Behind the opening of a suction head, dirt flung back by the roller escapes along the floor, and air leaks in. A flexible barrier has to stop both. Datum: on the floor, under the opening's rear edge; x to the rear, z up.
- It mounts on the underside of the head's plastic guard, flat at z 3.8 from x 0 rearward. Hook windows begin at x 7.3.
- The opening is 152 mm long.
- The head moves forward at 0.3 m/s, sometimes backward, and floats on a pivot: at the lip, 2.2 mm down and 5.8 mm up.
- It must touch the floor without carrying the head.
- Hard floors, rugs, grit and water.
- 50,000 a year.

The section is the same from end to end, so I extrude it in natural rubber and cut it to 152 mm. A year's need is 7.6 km, which pays for a die of its own, and no mould is wanted.

The profile has a flat foot, 6 mm wide and 0.8 mm thick, that is bonded to the guard and ends before the hook windows. From its front edge the lip runs down and back to the floor, 5 mm behind the opening's edge. Leaning back, it trails when the head moves forward and gives way over grit and rug edges.

The lip is 0.5 mm thick across its slope and nearly 6 mm long. A lip 1 mm thick and 3 mm long, which meets the floor at 2.5 mm, is too stiff: in rubber of 2 MPa, it pushes up with some 9 N for each millimetre that it is pressed, and I estimate the head's weight at the lip at only 1 N. So 0.1 mm is enough to lift the head off its roller. Nor can such a lip fold when the head sinks 2.2 mm, which leaves at most 0.6 mm under a foot of 1 mm. The thin lip pushes up with some 0.07 N for the first millimetre, and with about 0.4 N when the head is fully sunk and presses it flat. Under the 0.8 mm foot it then has at least 0.6 mm to fold into. When the head rides up, contact is lost for that moment, which I accept.

The part in build123d (millimetres):

```python
"""Squeegee. The lip behind the guard's opening: it lies on the floor, stops what the roller throws, and shuts the nozzle at the rear.

Here y is up (the brief's z), and z runs along the opening.
"""

from build123d import *

WALL = 2.2
ROLLER_LEFT = -75
ROLLER_RIGHT = 77
HOUSING_Z = 6


def outline(corners):
    """A polygon; a third number rounds that corner."""
    with BuildSketch() as sketch:
        points = [corner[:2] for corner in corners]
        area = sum(a[0] * b[1] - b[0] * a[1] for a, b in zip(points, points[1:] + points[:1]))
        Polygon(*(points if area > 0 else points[::-1]), align=None)
        for x, y, radius in (corner for corner in corners if len(corner) > 2 and corner[2]):
            fillet(sketch.vertices().sort_by_distance((x, y, 0))[0], radius)
    return sketch.sketch


# The lip is 0.5 thick across its slope, so that it folds under the foot and doesn't lift the head
SQUEEGEE = [(0, HOUSING_Z - WALL), (0, HOUSING_Z - WALL - 0.8), (5, 0), (6, 0), (1, HOUSING_Z - WALL - 0.8), (6, HOUSING_Z - WALL - 0.8), (6, HOUSING_Z - WALL)]

with BuildPart() as lip:
    extrude(outline(SQUEEGEE), ROLLER_RIGHT - ROLLER_LEFT)

result = lip.part
```
